We need the left-hand side plate that joins the mast of a 600 kg glass lifter to its tilting carrier. Sizes are depth from the glass and height above the hub.

- Mast: 120 x 60 mm tube, its side at depth 152 to 212, its foot at height 236. The plate is joined to that side.
- Pivot: depth 182, height 80. It takes bushes of 24 mm outside diameter.
- Lock housing: a 28 mm spigot at depth 182, height 160.
- Carrier disc: its face is at depth 142 when upright. It swings 90 degrees about the pivot, under the plate's lower end. The plate must stop it about 1 degree past upright, at height 110 to 130.
- The plate runs in an 18 mm slot; keep 2.8 mm free on each side.

An upright pane puts 13.4 kN across the lock, returned at the pivot: 1,071 N m into the mast. The lifter works outdoors. We build 200 a year.

The moment lies in the plate's own plane, so a flat plate suits it. I laser cut it from 12 mm S355, which leaves 3 mm on each side in the slot. It is welded to the mast over 86 mm of height and then zinc plated. The bush seat is cut small and reamed after welding, so that heat can't pull it out of line.

The weakest section is the 66 mm width just below the mast: 1,071 N m / 8.71 cm³ = 123 MPa, against a yield of 355.

The lower end is rounded at 32 mm about the pivot. The disc's face passes at 40 mm, so about 8 mm stays clear. A tab at height 112 to 128 ends at depth 142.8. That 0.8 mm gap closes at 1 degree past upright. The housing's hole is 28.3 mm, for an easy fit before welding. A notched horn runs forward to depth 280.

CAD program (FreeCAD, mm):

```python
"""Left cheek."""

import math
import FreeCAD as App
import Part
from FreeCAD import Vector

WELD_GAP = 0.3
BUSH_D = 24
ARM = 50
ARM_BACK = 66
ARM_FRONT = ARM_BACK + ARM
PLATE_12 = 12
LOCK_GAP = 2
DISC_BACK = ARM_FRONT + PLATE_12 + LOCK_GAP
DISC_FRONT = DISC_BACK + PLATE_12
PIVOT_DEPTH = 182
PIVOT_UP = 80
TILT_STOPS = (-1, 90.5)  # degrees; they lie just past upright and flat, so that the lock's pin always finds its hole at both
TILT_LOCK_R = 80
MAST_H = 60
MAST_BACK = PIVOT_DEPTH - MAST_H / 2
CHEEK_BACK, CHEEK_FRONT, CHEEK_TOP, CHEEK_END_R = 150, 218, 322, 32
TAB_LOW = 112
TAB_HIGH = 128
STOP_CORNER = 2
TAB_FACE = DISC_FRONT + (TAB_HIGH - STOP_CORNER / 2 - PIVOT_UP) * math.tan(math.radians(-TILT_STOPS[0]))
HORN_END, HORN_LOW, HORN_HIGH, HORN_NOTCH, HORN_NOTCH_W = 280, 176, 216, 257, 16
HOUSING_SPIGOT_D = 28


def rounded_outline(*corners):
    """A polygon face, from corners (x, y, radius)."""
    spots = [Vector(x, y, 0) for x, y, r in corners]
    arcs = []
    for i, spot in enumerate(spots):
        r = corners[i][2]
        to_last = (spots[i - 1] - spot).normalize()
        to_next = (spots(i + 1) if callable(spots) else spots[(i + 1) % len(spots)]) - spot
        to_next.normalize()
        half = to_last.getAngle(to_next) / 2
        inward = (to_last + to_next).normalize()
        reach = r / math.tan(half)
        middle = spot + inward * (r / math.sin(half) - r)
        arcs.append((spot + to_last * reach, middle, spot + to_next * reach))
    edges = []
    for i, (start, middle, end) in enumerate(arcs):
        edges.append(Part.Arc(start, middle, end).toShape())
        edges.append(Part.LineSegment(end, arcs[(i + 1) % len(arcs)][0]).toShape())
    return Part.Face(Part.Wire(edges))


def cheek_outline():
    """The tab at the back meets the disc just past upright. The right-hand plate shares this outline; only there does the front edge meet a stop, just past flat."""
    end = PIVOT_UP - CHEEK_END_R
    notch_back, notch_front, notch_floor = HORN_NOTCH - HORN_NOTCH_W / 2, HORN_NOTCH + HORN_NOTCH_W / 2, HORN_LOW + 14
    return rounded_outline(
        (MAST_BACK, CHEEK_TOP, 3), (MAST_BACK, 137, 4), (TAB_FACE, TAB_HIGH, STOP_CORNER), (TAB_FACE, TAB_LOW, STOP_CORNER),
        (CHEEK_BACK, 104, 4), (CHEEK_BACK, end, CHEEK_END_R), (PIVOT_DEPTH + CHEEK_END_R + 0.5, end, CHEEK_END_R),
        (PIVOT_DEPTH + CHEEK_END_R + 0.5, 92, 10), (CHEEK_FRONT, 102, 10), (CHEEK_FRONT, 130, 10),
        (234, 150, 20), (234, HORN_LOW, 8), (HORN_END, HORN_LOW, 16),
        (HORN_END, HORN_HIGH, 8), (notch_front, HORN_HIGH, 3), (notch_front, notch_floor, 7), (notch_back, notch_floor, 7),
        (notch_back, HORN_HIGH, 3), (CHEEK_FRONT, HORN_HIGH, 10), (CHEEK_FRONT, CHEEK_TOP, 3))


cheek = cheek_outline().extrude(Vector(0, 0, PLATE_12))
cheek = cheek.cut(Part.makeCylinder(BUSH_D / 2, PLATE_12, Vector(PIVOT_DEPTH, PIVOT_UP, 0)))
cheek = cheek.cut(Part.makeCylinder((HOUSING_SPIGOT_D + WELD_GAP) / 2, PLATE_12, Vector(PIVOT_DEPTH, PIVOT_UP + TILT_LOCK_R, 0)))

result = cheek
Part.show(result)
```
